- Carries the drive of a robot's last axis across the wrist joint, from a belt pulley to a small gear.
- Distances along the shaft, from the gear's outer face:
  - 0 to 6 mm: hardened gear, 7.98 mm bore, pressed on
  - 6 to 7 mm: loose spacer
  - 7 to 13 and 24 to 30 mm: ball bearings 8 × 19 × 6, inner rings 11.5 mm outside
  - 14 to 21 mm: lip seal for an 8 mm shaft
  - 31.5 to 41 mm: pulley with an 8 mm bore and a flat 3 mm from the axis, held by an M3 set screw
- Peak torque 3.4 N m, both ways, at up to 2,100 rpm. Belt pull about 220 N.
- Grease on the gear side, dry on the belt side.
- Quantity: 80 a year.

The bearings and the pulley settle an 8 mm shaft, so the first question is whether that is strong enough. At the flat it is 7 mm thick, and 3.4 N m gives roughly 50 MPa of shear. The belt pulls 9 mm outside the middle of the last bearing, which adds about 40 MPa of bending. Plain C45 bears both without hardening, so the shaft is turned from bar and the flat is milled. The seal asks for more: its lip would wear a groove in soft steel, and turning marks can carry grease past it to the belt. So the shaft is induction hardened to at least 45 HRC from 14 to 21 mm, and then plunge ground from the gear's end to the collar, to Ra 0.2 to 0.8 µm under the lip.

One journal of 8.005 mm runs from the gear to the outer bearing. It is light in the bearing rings, and gives 0.025 mm of interference in the gear's 7.98 mm bore.

A collar 11 mm in diameter and 1.5 mm long lies between the outer bearing and the pulley. It is smaller than the inner ring, so it touches nothing that stands still. With the gear and spacer at the other end it holds the shaft both ways, and it sets the pulley's place. Both ends have 0.4 mm leads over 0.4 mm.

CAD program (build123d, mm):

```python
"""Cross shaft. It lies along z: the gear's outer face is at z = 43, and the pulley's end at z = 84."""

import math
from build123d import *

def corners_of(wide, high, centre=(0, 0)):
    return [(centre[0] + i * wide / 2, centre[1] + k * high / 2) for i, k in ((1, 1), (-1, 1), (-1, -1), (1, -1))]


FLAT = {8: 3, 20: 9, 64: 31}  # drive flats by shaft, from its axis
SNUG = 0.01
WEB = 66
PULLEY_Y = WEB + 8.5
PULLEY_W = 9.5
CROSS_BEARING = (8, 19, 6)
WRIST_HALF = 56
T_GEAR_Y = 43
TRUNNION_TOP = 17
ADD = Mode.ADD
CUT = Mode.SUBTRACT
ASIDE = Mode.PRIVATE
WAY = {"x": Vector(1, 0, 0), "y": Vector(0, 1, 0), "z": Vector(0, 0, 1)}


def level(axis, at):
    """The sketch plane across an axis. Places on it are (y, z), (x, z) or (x, y)."""
    return {"x": Plane.YZ.offset(at), "y": Plane.XZ.offset(-at), "z": Plane.XY.offset(at)}[axis]


def outline(points):
    """A face through the corners (u, v) or (u, v, radius)."""
    turns = []
    for before, here, after in zip(points[-1:] + points[:-1], points, points[1:] + points[:1]):
        corner, radius = Vector(*here[:2]), here[2] if len(here) > 2 else 0
        back, on = (Vector(*before[:2]) - corner).normalized(), (Vector(*after[:2]) - corner).normalized()
        half = math.radians(back.get_angle(on)) / 2
        leg = radius / math.tan(half)
        turns.append([corner + back * leg, corner + (back + on).normalized() * (radius / math.sin(half) - radius), corner + on * leg] if radius else [corner])
    edges = []
    for turn, following in zip(turns, turns[1:] + turns[:1]):
        if len(turn) == 3:
            edges.append(Edge.make_three_point_arc(*turn))
        if (turn[-1] - following[0]).length > 1e-6:
            edges.append(Edge.make_line(turn[-1], following[0]))
    return Face(Wire(edges))


def oblong(wide, high, radius=0, centre=(0, 0)):
    return outline([(*corner, radius) for corner in corners_of(wide, high, centre)])


def between(u0, u1, v0, v1, radius=0):
    return oblong(u1 - u0, v1 - v0, radius, ((u0 + u1) / 2, (v0 + v1) / 2))


def prism(face, axis, start, end, mode=ADD, edge=(0, 0)):
    """Extrudes a face along an axis; edge rounds the rim at its start and at its end."""
    solid = Solid.extrude(level(axis, start) * face.face(), WAY[axis] * (end - start))
    for radius, at in zip(edge, (start, end)):
        if radius:
            solid = solid.fillet(radius, [e for e in solid.edges() if abs(e.center().dot(WAY[axis]) - at) < 1e-4])
    if mode != ASIDE:
        add(solid, mode=mode)
    return solid


def revolved(profile, frame=Location()):
    """A round body from its (diameter, height) corners."""
    return Solid.revolve(Plane.XZ * outline([(p[0] / 2, *p[1:]) for p in profile]), 360, Axis.Z).moved(frame)


def drive_flat(shaft, start, end):
    prism(between(FLAT[shaft], shaft, -shaft / 2, shaft / 2), "z", start, end, CUT)


end, collar, journal = PULLEY_Y + PULLEY_W, WRIST_HALF + TRUNNION_TOP, CROSS_BEARING[0] + SNUG / 2
with BuildPart() as shaft:
    add(revolved([(0, T_GEAR_Y), (7.2, T_GEAR_Y), (journal, T_GEAR_Y + 0.4), (journal, collar), (11, collar), (11, PULLEY_Y), (8, PULLEY_Y), (8, end - 0.4), (7.2, end), (0, end)]))
    drive_flat(8, PULLEY_Y, end)

result = shaft.part
```
